- Closes the motor end of a vacuum pump's first stage and holds the whole pumping stack on the housing. The stack must come off in one piece.
- Positions are (side, height) from the shaft axis, in mm; the inlet side is positive.
- Housing: flat face with M6 threads at (±28, −52) and (±16, 46), and 5 mm dowels at (±34, −6) standing out 7 mm. Inlet duct 20 mm at (26.5, 18); air duct 4 mm at (−33, 13). Both have O-rings in the housing.
- First stator: 80 mm wide, from −43 to 37 high, bore 60 mm centred at (0, −5), M6 threads at (±30, −35), (−30, 29) and (9, 31).
- Shaft: 22 mm journal in a bush 26 mm outside and 13 mm long, loaded with 186 N. A 22 × 32 × 7 lip seal must keep oil out of the stage.
- About 6 kg hangs forward, centred 95 mm from the housing.
- Oil up to 90 °C outside, vacuum in the inlet.
- 3,000 a year.

Two sets of screws have to pass through this plate without getting in each other's way. The stator's screws enter from the housing side, with heads sunk 6.5 mm so that the plate still seats flat. The housing's screws enter from the front, outside the stator. That makes the plate 114 mm high, and four screws release the complete stack once the coupling hub and its key are off.

The hanging stack pulls the upper two screws with only 59 N × 95 ÷ 106 mm = 53 N.

The thickness of 21 mm adds up from the 13 mm bush, sunk 0.5 mm, and a 7.5 mm seal seat. The seal lies on the stage side, so the oil that floods the bush stops there. A 30° lead-in lets its lip case enter undamaged.

The dowel holes are 5.05 mm, for a slip fit on 5 mm pins.

Sand-cast iron suits 3,000 a year. The face towards the rotor is ground, since it seals the end of the stage.

CAD program (build123d, mm):

```python
"""Drive plate. Carries the whole stack, which comes off the housing in one piece."""

from math import radians, tan
from build123d import *

CLEAR, COUNTERBORE = {4: 4.5, 5: 5.5, 6: 6.6, 8: 9}, {4: (7.5, 7), 6: (11, 6.5)}
DOWEL_SLIP = 5.05
DOWEL_HOLE = 9
LEAD_IN = 1
STAGE_SEAL = (22, 32)
SEAL_L = 7
OFFSET = 5
PLATE_T = 21
STACK_W = 80
STACK_TOP = 37
STACK_BOTTOM = -43
STACK, DRIVE_PLATE = (STACK_W, STACK_TOP, STACK_BOTTOM), (84, 54, -60)
MOUNT_SCREWS, DOWELS = [(-28, -52), (28, -52), (-16, 46), (16, 46)], [(-34, -6), (34, -6)]
STACK_SCREWS = [(y, z) for z in (-35, 29) for y in (-30, 30)]
FIRST_SCREWS = [*STACK_SCREWS[:3], (9, 31)]
INLET = (26.5, 18)
INLET_D = 20
BALLAST = (-33, 13)
BALLAST_D = 4
BUSH_D = 26
SEAL_SEAT = SEAL_L + 0.5


def rear(x):
    """A face that looks toward the motor; its sketch axes are y and z."""
    return Plane.YZ.offset(x)


def bore(start, way, d, depth, mode=Mode.SUBTRACT):
    with Locations(Plane(origin=start, z_dir=way)):
        Cylinder(d / 2, depth, align=(Align.CENTER, Align.CENTER, Align.MIN), mode=mode)


def holes(x, spots, d, depth):
    """Holes along the shaft, from x to x + depth."""
    for y, z in spots:
        bore((x, y, z), (depth, 0, 0), d, abs(depth))


def counterbored(x, spots, d, depth):
    """For socket screws, from x to x + depth."""
    head, sunk = COUNTERBORE[d]
    holes(x, spots, CLEAR[d], depth)
    holes(x, spots, head, sunk if depth > 0 else -sunk)


def lead_in(start, way, d):
    """A 30 degree chamfer, over which a seal enters its bore."""
    with Locations(Plane(origin=start, z_dir=way)):
        Cone(d / 2 + 2 * LEAD_IN * tan(radians(30)), d / 2, 2 * LEAD_IN, mode=Mode.SUBTRACT)


def outline(points, radius=0):
    with BuildSketch() as sketch:
        with BuildLine():
            Polyline(*points, close=True)
        make_face()
        if radius:
            fillet(sketch.vertices(), radius)
    face = sketch.face()
    return face if face.normal_at().Z > 0 else -face


def waisted(width, top, bottom, waist, radius, draft):
    """A section that is widest on its parting line."""
    lean = tan(radians(draft))
    half = [(width / 2 - lean * (waist - bottom), bottom), (width / 2, waist), (width / 2 - lean * (top - waist), top)]
    with BuildSketch() as sketch:
        add(outline(half + [(-y, z) for y, z in reversed(half)]))
        fillet([v for v in sketch.vertices() if abs(v.Y - waist) > 1], radius)
    return sketch.sketch


def stack_section(size=STACK):
    return waisted(*size, -OFFSET, 5, 1)


def stack_piece(length, size=STACK):
    with BuildPart() as piece:
        extrude(rear(0) * stack_section(size), length / 2, both=True)
    return piece.part


def seal_seat(x, way):
    """Its lip seal keeps the sump's oil out of the stage."""
    holes(x, [(0, 0)], STAGE_SEAL[1], way * SEAL_SEAT)
    lead_in((x, 0, 0), (way, 0, 0), STAGE_SEAL[1])


face = PLATE_T / 2
with BuildPart() as piece:
    add(stack_piece(PLATE_T, DRIVE_PLATE))
    for spots, d in (([(0, 0)], BUSH_D), ([INLET], INLET_D), ([BALLAST], BALLAST_D), (MOUNT_SCREWS, CLEAR[6])):
        holes(-face, spots, d, PLATE_T)
    seal_seat(-face, 1)
    counterbored(face, FIRST_SCREWS, 6, -PLATE_T)
    holes(face, DOWELS, DOWEL_SLIP, -DOWEL_HOLE)

result = piece.part
```
